Each large joint of a robot arm needs a fixed body; 1,200 a year. Heights are from the joint's middle, output side positive.

- Link: its 84 mm bore covers the back up to −3, with eight radial M3 screws at −8.
- Output bearing: 70 mm outside, back face at +16. A 70.5 mm torque sensor lies from +2 to +14. Six M3 screws on a 62 mm circle clamp this part between them. A 51 mm gear cup passes through the middle. Its gear ring, greased and 70 mm outside, lies behind the sensor from −4 to +2.
- Motor carrier: a 73 mm spigot from −13 to −8.2, in line with the bearing and clamping a 0.9 mm disc of its own diameter, and four M2 screws on a 77.4 mm circle.
- A seal lip runs on 73 mm diameter, from +1 to +4.
- Cover ring: 89 mm inside, with latches reaching 2.4 mm inward at two opposite places, from −2.7 to +0.3.
- The sensor's lead passes to the back.
- Loads: 74 Nm of twist, 66 Nm of tilting.

Nearly every neighbour is round and on one axis, so the body is turned. The bearing's and the motor carrier's seats are then ground, because they keep gear and motor in line. 7075 suits the thin wall and the small threads.

A 2 mm web from +14 to +16 is clamped between bearing and sensor. Its 53.2 mm opening clears the gear cup. The sensor enters from behind through a 70.6 mm bore, while the seal needs 73 mm outside. That leaves a wall of 1.2 mm, the weakest section in the load path. There 74 Nm makes 74,000 / (2π × 35.9² × 1.2) = 7.6 MPa of shear, and 66 Nm of tilting about 14 MPa, so it can stay thin.

Behind it the body widens to 83.9 mm for the link, with room for the M3 and M2 threads. A collar of 88.9 mm stands inside the cover ring, and two pockets 3 mm deep make room for the latches. A slot 4.5 mm wide leads the sensor's wires to the back.

The model, in CadQuery:

```python
"""Large housing."""

import math
import cadquery as cq

TRUE = 0.01
SPIGOT = 0.06  # on the radius of the spigots between actuators and links
PITCH = {2: 0.4, 2.5: 0.45, 3: 0.5, 4: 0.7, 5: 0.8, 6: 1}
CLEAR = {2: 2.4, 2.5: 2.9, 3: 3.4, 4: 4.5, 5: 5.5, 6: 6.6}
RADIAL_Z, RADIAL_GAP = 8, 30  # the radial screws keep this angle from the neck of a link, so that drill and key pass it
COLLAR_END = 3
COLLAR_TOP = 0.5
HOUSING_BACK = -13
SHIM_SEAT = -7.3
WEB_BACK = 14
WEB_FRONT = 16
COVER_WALL = 1.5
COVER_SPLIT = -30
LATCH_ROOM = 3.1
LATCH_REACH = 10
LEAD_SLOT = 4.5

skin, gear, cup = 46, 35, 25.4
bolt, bolt_r, radial = 3, 31, 8
seat = skin - 4
bore, nose = gear + 0.3, gear + 1.5


def around(count, start=0):
    return [start + 360 * k / count for k in range(count)]


def radial_angles():
    return [side + RADIAL_GAP + (180 - 2 * RADIAL_GAP) * k / (radial / 2 - 1) for side in around(2) for k in range(radial // 2)]


def housing_section():
    spigot, collar, lip, race = seat - SPIGOT, skin - COVER_WALL - 0.05, WEB_FRONT + 2, gear + TRUE
    return cq.Workplane("XZ").polyline([
        (nose, HOUSING_BACK + 0.3), (nose + 0.3, HOUSING_BACK),
        (spigot - 0.4, HOUSING_BACK), (spigot, HOUSING_BACK + 0.4),
        (spigot, -COLLAR_END), (collar, -COLLAR_END), (collar, COLLAR_TOP), (nose, COLLAR_TOP),
        (nose, lip - 0.6), (nose - 0.6, lip),
        (race + 0.3, lip), (race, lip - 0.3),
        (race, WEB_FRONT), (cup + 1.2, WEB_FRONT), (cup + 1.2, WEB_BACK), (bore, WEB_BACK),
        (bore, SHIM_SEAT + 0.3), (bore + 0.3, SHIM_SEAT), (nose, SHIM_SEAT),
    ]).close()


def lead_slot(reach, z0, z1):
    """The way of the torque sensor's lead past the gear ring. Silicone shuts it against the grease once the lead is in"""
    return (
        cq.Workplane("XY", origin=(gear - 1, 0, z0))
        .box(reach - gear + 1, LEAD_SLOT, z1 - z0, centered=(False, True, False))
        .edges("|Z and >X").fillet(2.2)
    )


def tapped(r, z, d, depth):
    """A blind thread, with the core hole two pitches deeper and the drill's point."""
    core, floor = (d - PITCH[d]) / 2, depth + 2 * PITCH[d]
    return (
        cq.Workplane("XZ", origin=(r, 0, z))
        .polyline([(0, 0), (d / 2, 0), (d / 2, depth), (core, depth), (core, floor), (0, floor + 0.6 * core)])
        .close()
        .revolve(360, (0, 0, 0), (0, 1, 0))
    )


housing = housing_section().revolve(360, (0, 0, 0), (0, 1, 0))
housing = housing.cut(lead_slot(gear + 4.7, HOUSING_BACK, COLLAR_TOP - 1))

floor = skin - COVER_WALL - LATCH_ROOM  # of the pockets for the cover's latches
between = (
    cq.Workplane("XY")
    .box(2 * math.sqrt(floor ** 2 - LATCH_REACH ** 2), 3 * skin, 20)
    .rotate((0, 0, 0), (0, 0, 1), COVER_SPLIT)
)
pockets = (
    cq.Workplane("XY", origin=(0, 0, -COLLAR_END))
    .circle(skin).circle(floor)
    .extrude(COLLAR_TOP + COLLAR_END)
    .cut(between)
    .edges("|Z")
    .filter(lambda e: math.hypot(e.Center().x, e.Center().y) < floor + 1)
    .fillet(8)
)
housing = housing.cut(pockets)

radial_hole = cq.Workplane("YZ", origin=(gear, 0, -RADIAL_Z)).circle(3 / 2).extrude(seat - gear)
for angle in radial_angles():
    housing = housing.cut(radial_hole.rotate((0, 0, 0), (0, 0, 1), angle))

bolt_holes = (
    cq.Workplane("XY", origin=(0, 0, WEB_BACK))
    .polarArray(bolt_r, 0, 360, 6)
    .circle(CLEAR[bolt] / 2)
    .extrude(WEB_FRONT - WEB_BACK)
)
housing = housing.cut(bolt_holes)

thread = tapped(gear + 3.7, HOUSING_BACK, 2, 4.5)
for angle in around(4, 45):
    housing = housing.cut(thread.rotate((0, 0, 0), (0, 0, 1), angle))

result = housing
```
